A quadcopter's battery and action camera, 0.36 kg together, are strapped to the roof of its frame. Design that roof.

- It rests on eight M3 standoffs, all of one level, at (69.7, ±12), (29.6, ±12), (−30.5, ±15.25) and (−78, ±17) mm, x forward from the frame's middle.
- At full throttle the payload presses down with 31 N, mostly between the second and third pairs.
- A strap 20 mm wide must pass through the roof near the middle.
- Two upright camera plates, 2 mm thick, stand below at y ±12. Their square-cornered tabs, 5.1 long at x 61.8 and 5.7 long at x 37.1, locate in it.
- It should be light and let radio through. 5,000 a year.

The longest loaded span is 60.1 mm, between the standoffs at x 29.6 and −30.5. Taken as a central load, 31 N gives 31 × 60.1 / 4 = 466 N·mm. With about 21 mm of width left between the windows, a 2 mm plate sees 33 MPa, which phenolic laminate carries. The laminate also lets radio through and routes without shape tooling.

The two large windows beside the middle are nearly 30 mm long, so the strap goes down through one and up through the other. A strip 7.8 mm wide stays between them under the battery. Further windows lighten the nose and tail.

Eight 3.2 mm holes take the standoff screws, with rounded ears where the outline would otherwise run too close. The four tab slots are 0.1 mm larger than their tabs in length and width. Reliefs of 1.6 mm at their corners let the square tabs seat.

The part in CadQuery (millimetres):

```python
"""Top plate."""

import math
import cadquery as cq


class Hub(tuple):
    """A round (x, y, r) that the outline wraps; a plain tuple is a rounded corner."""


PLATE_T = 2
M3_CLEAR = 3.2
NOSE_POST, BAY_POST, MID_POST, TAIL_POST = (69.7, 12), (29.6, 12), (-30.5, 15.25), (-78, 17)
CAMERA_Y = 12
BODY_HALF_W = 15.8
TOP_EAR_R = BODY_HALF_W - NOSE_POST[1]
TOP_EDGE = [
    Hub((66.4, 0, -7.6)), Hub((*NOSE_POST, TOP_EAR_R)), (29, BODY_HALF_W, 45), (15.3, 20.5, 6), (0, 16.9, 46), (-16.3, 22.8, 4), (-26.6, 17, 3),
    Hub((*MID_POST, 3.3)), (-34.3, 15.6, 2), (-59.3, 15.6, 10), Hub((*TAIL_POST, 4)), (-64.6, 0, 7),
]
TOP_CENTRE_WINDOWS = [
    [(51.1, 0, 16), (52.5, 5.6, 1.5), (48, 7.9, 2.5), Hub((38.8, 0, 1.8))],
    [Hub((-19.8, 0, 2)), (-24.8, 5.5, 2.5), Hub((-37.6, 0, 1.8))],
]
TOP_SIDE_WINDOWS = [
    [Hub((23, 5, 1.1)), (21.9, 7.9, 6), Hub((20.2, 10.4, 1.2)), Hub((11.1, 5, 1.1))],
    [Hub((6.7, 11.1, 1.2)), (-5.5, 12.3, 30), (-15.2, 16.3, 3), Hub((-19.8, 11.6, 1.8)), (-11.8, 3.9, 3), (0.6, 3.9, 3)],
    [Hub((-39, 8.2, 1.2)), Hub((-66.8, 8.3, 1.1)), (-62, 3.9, 3), (-45.5, 3.9, 4)],
]
FRONT_TAB, REAR_TAB = (61.8, 5.1), (37.1, 5.7)  # middle, length
TAB_PLAY, RELIEF_D, RELIEF_PITCH = 0.1, 1.6, 1.7


def flipped(node):
    """A corner or hub on the other side of the x axis."""
    x, y, r = node
    return Hub((x, -y, r)) if isinstance(node, Hub) else (x, -y, r)


def whole(half):
    """The closed, symmetric outline of a left half that runs from front to rear."""
    return half + [flipped(node) for node in reversed(half) if node[1]]


def pair(*points):
    return [(x, side * y) for x, y in points for side in (1, -1)]


def outline(nodes):
    """The wire around counter-clockwise nodes: straight runs, tangent to each hub and rounded at each corner."""
    centres = [cq.Vector(x, y) for x, y, _ in nodes]
    wraps = [node[2] if isinstance(node, Hub) else 0 for node in nodes]
    ways = []
    for i in range(len(nodes)):
        span = centres[i] - centres[i - 1]
        along = span.normalized()
        lean = (wraps[i] - wraps[i - 1]) / span.Length
        ways.append(along * math.sqrt(1 - lean**2) + cq.Vector(along.y, -along.x) * lean)
    bends = []
    for node, centre, wrap, come, go in zip(nodes, centres, wraps, ways, ways[1:] + ways[:1]):
        if wrap:
            start, end = [centre + cq.Vector(way.y, -way.x) * wrap for way in (come, go)]
        else:
            trim = node[2] * math.tan(come.getAngle(go) / 2)
            start, end = centre - come * trim, centre + go * trim
        bends.append((start, end, come))
    last = bends[-1][1]
    wire = cq.Workplane("XY").moveTo(last.x, last.y)
    for start, end, come in bends:
        assert (start - last).dot(come) > 0, f"the radii near {start} overlap"
        wire = wire.lineTo(start.x, start.y)
        if (end - start).Length > 1e-6:
            wire = wire.tangentArcPoint((end.x, end.y), relative=False)
        last = end
    return wire.close()


def windows(on_centre, at_sides):
    right = [[flipped(node) for node in reversed(nodes)] for nodes in at_sides]
    return [outline(nodes) for nodes in [*map(whole, on_centre), *at_sides, *right]]


def tab_slots(*tabs):
    """Slots for the camera plates' tabs, with a cutter relief at each corner."""
    return [
        cq.Workplane("XY", origin=(x, y, 0))
        .rect(length + TAB_PLAY, PLATE_T + TAB_PLAY)
        .extrude(PLATE_T)
        .rarray(length + 4 * TAB_PLAY - RELIEF_D, RELIEF_PITCH, 2, 2)
        .circle(RELIEF_D / 2)
        .extrude(PLATE_T)
        for middle, length in tabs
        for x, y in pair((middle, CAMERA_Y))
    ]


plate = outline(whole(TOP_EDGE)).extrude(PLATE_T)
for window in windows(TOP_CENTRE_WINDOWS, TOP_SIDE_WINDOWS):
    plate = plate.cut(window.extrude(PLATE_T))
for slot in tab_slots(FRONT_TAB, REAR_TAB):
    plate = plate.cut(slot)
plate = (
    plate.faces(">Z")
    .workplane(origin=(0, 0, PLATE_T))
    .pushPoints(pair(NOSE_POST, BAY_POST, MID_POST, TAIL_POST))
    .hole(M3_CLEAR)
)

result = plate
```
